- Stiffens a service door of a generator canopy against twisting, and carries the edge of its sound lining. Each of four doors has two: 1,600 a year.
- Datum: the leaf's side edge and its mid-height. The skin is 2 mm steel, flat from 35 mm (where a hinge strip ends) to 159 mm (where a pressed bead begins).
- The lining is a foam slab 50 thick and 1,210 long, under a thin metal liner. The liner's rivets, 4 mm, stand on a line 85 from the edge, at mid-height and 565 above and below.
- The door stay and its pins need the space beyond 624 from mid-height.
- Worst load: on the larger leaf a 15 m/s gust spreads 146 N over the open door, while a stay at one end of its height holds it with 0.36 kN.
- This part may add no screw heads to the outside of the door.

Wind pushes on the whole leaf but the stay holds it at one end, so the door wants to twist. A flat skin resists that poorly; a closed tube resists it well. This hat section becomes a tube of about 52 x 50 once both flanges are spot-welded to the skin, and no screw shows outside.

Its depth of 50 equals the foam's, so the crown also carries the liner, and its walls hold the slab's edges. The crown is 54 wide with three 4.2 mm rivet holes on its centre line. The flanges are 16 wide, room for the spots, and bring the whole to 86. Centred 85 from the edge, it clears the hinge strip by 7 mm.

It is as long as the foam, 1,210, and ends 19 mm short of the stay's space.

DC01 of 1.5 mm welds well to the skin. The blank is laser-cut, and four straight bends on the brake shape it, with a gooseneck punch to clear the deep legs. Powder coat follows only once the stile is welded to the skin, as the spots need bare steel.

The model, in OpenSCAD:

```openscad
// Door stile. x = 0 is its centre line, 85 from the leaf's side edge; y = 0 is the skin's inner face; z = 0 is mid-height.

$fn = 96;

THIN = 1.5;
BEND_RADIUS = 1.5;  // inside
RIVET_HOLE = 4.2;
WOOL = 50;
LINER_FLANGE = 20;
LINING_L = 1210;
STILE_W = 54;
STILE_FLANGE = 16;
eps = 0.01;

function row(pitch, count, middle = 0) =
    [for (k = [0 : count - 1]) middle + (k - (count - 1) / 2) * pitch];

function liner_rivets(length) = row(length / 2 - 2 * LINER_FLANGE, 3);

// The space behind the sheet, with its bends rounded.
module hat_inside(depth) {
    inner_w = STILE_W - 2 * THIN;
    base_w = STILE_W + 4 * STILE_FLANGE;
    base_h = 20;
    outside = BEND_RADIUS + THIN;

    offset(r = BEND_RADIUS) offset(delta = -BEND_RADIUS)
        offset(r = -outside) offset(delta = outside)
            union() {
                translate([-inner_w / 2, -base_h])
                    square([inner_w, base_h + depth - THIN]);
                translate([-base_w / 2, -base_h])
                    square([base_w, base_h]);
            }
}

// Spot-welded to the skin along both flanges, it closes a box that keeps a door from twisting.
module make_top_hat(length, depth) {
    width = STILE_W + 2 * STILE_FLANGE;

    linear_extrude(height = length, center = true)
        intersection() {
            difference() {
                offset(delta = THIN) hat_inside(depth);
                hat_inside(depth);
            }
            translate([-width / 2, -1])
                square([width, depth + 2]);
        }
}

difference() {
    make_top_hat(LINING_L, WOOL);
    for (z = liner_rivets(LINING_L))
        translate([0, WOOL - THIN - eps, z])
            rotate([-90, 0, 0])
                cylinder(h = THIN + 2 * eps, d = RIVET_HOLE);
}
```
